After every cut this spring must reopen a pair of hand shears, turning one blade 54° against friction of 70 to 95 N mm open and 120 to 215 N mm shut. It sits round the pivot in a closed ring chamber, 11.7 mm inside and 16.9 mm outside diameter and 4.2 mm high, half in each blade; a slot 2.4 mm wide leaves the ring tangentially in each blade, at 170° in the lower and 26° in the upper when open, and closing moves the upper one clockwise. Hot wash water runs through the chamber, the hand should feel no more than about 4 N from the spring at 95 mm, and 200,000 springs a year must each last 50,000 strokes.

The chamber is low but fairly wide, so I wind flat wire on edge: 2.1 mm radially by 0.45 mm high, in stainless 301. At a pitch of 0.46 mm, 7.4 turns stand 3.85 mm high and stay loose in 4.2 mm.

The rate is about 3.5 N mm per degree. With 35° of preload it gives 120 N mm open and 310 N mm shut, or 3.3 N at the hand. Bending stress when shut is 310/(0.45 × 2.1²/6) = 940 MPa, a little more on the inside of the curve. I expect the life to be met, but it needs a test.

The coil is left-handed, so closing winds it tighter. Its bore shrinks from 12.3 to about 12.0 mm and still clears the 11.7 mm hub. A straight 6 mm leg at each end lies in its slot. Play in the slots takes some torque, so the margin over friction at the open end is thin.

The part in FreeCAD (millimetres):

```python
"""Spring, drawn as it sits with the blades open, its 35° of preload already wound in.

Made to this shape it would have no preload: free, its upper leg stands 35° anticlockwise
of here, which leaves 7.30 turns at a mean radius of 7.3.
"""

import math
import FreeCAD as App
import Part
from FreeCAD import Vector

WIRE_W, WIRE_T, COIL_R, COIL_TURNS, COIL_PITCH, LEG, COIL_START = 2.1, 0.45, 7.2, 7.4, 0.46, 6, 170
COIL_END = COIL_START - 360 * COIL_TURNS


def polar(radius, angle, z=0):
    a = math.radians(angle)
    return Vector(radius * math.cos(a), radius * math.sin(a), z)


def wire_section(origin, angle):
    """Wire cross-section, its width radial at the given coil angle."""
    w = polar(WIRE_W / 2, angle)
    t = Vector(0, 0, WIRE_T / 2)
    corners = [origin - w - t, origin + w - t, origin + w + t, origin - w + t]
    return Part.makePolygon(corners + corners[:1])


# Left-hand coil with a tangent leg at each end; closing winds it tighter.
height = COIL_TURNS * COIL_PITCH
coil_line = Part.makeHelix(COIL_PITCH, height, COIL_R, 0, True)
coil_line.Placement = App.Placement(
    Vector(0, 0, -height / 2), App.Rotation(Vector(0, 0, 1), COIL_START)
)
start = polar(COIL_R, COIL_START, -height / 2)
end = polar(COIL_R, COIL_END, height / 2)

first = Part.Face(wire_section(start + polar(LEG, COIL_START + 90), COIL_START)).extrude(
    polar(LEG, COIL_START - 90)
)
coil = Part.Wire(coil_line.Edges).makePipeShell([wire_section(start, COIL_START)], True, True)
last = Part.Face(wire_section(end, COIL_END)).extrude(polar(LEG, COIL_END - 90))

result = first.fuse(coil).fuse(last)
Part.show(result)
```
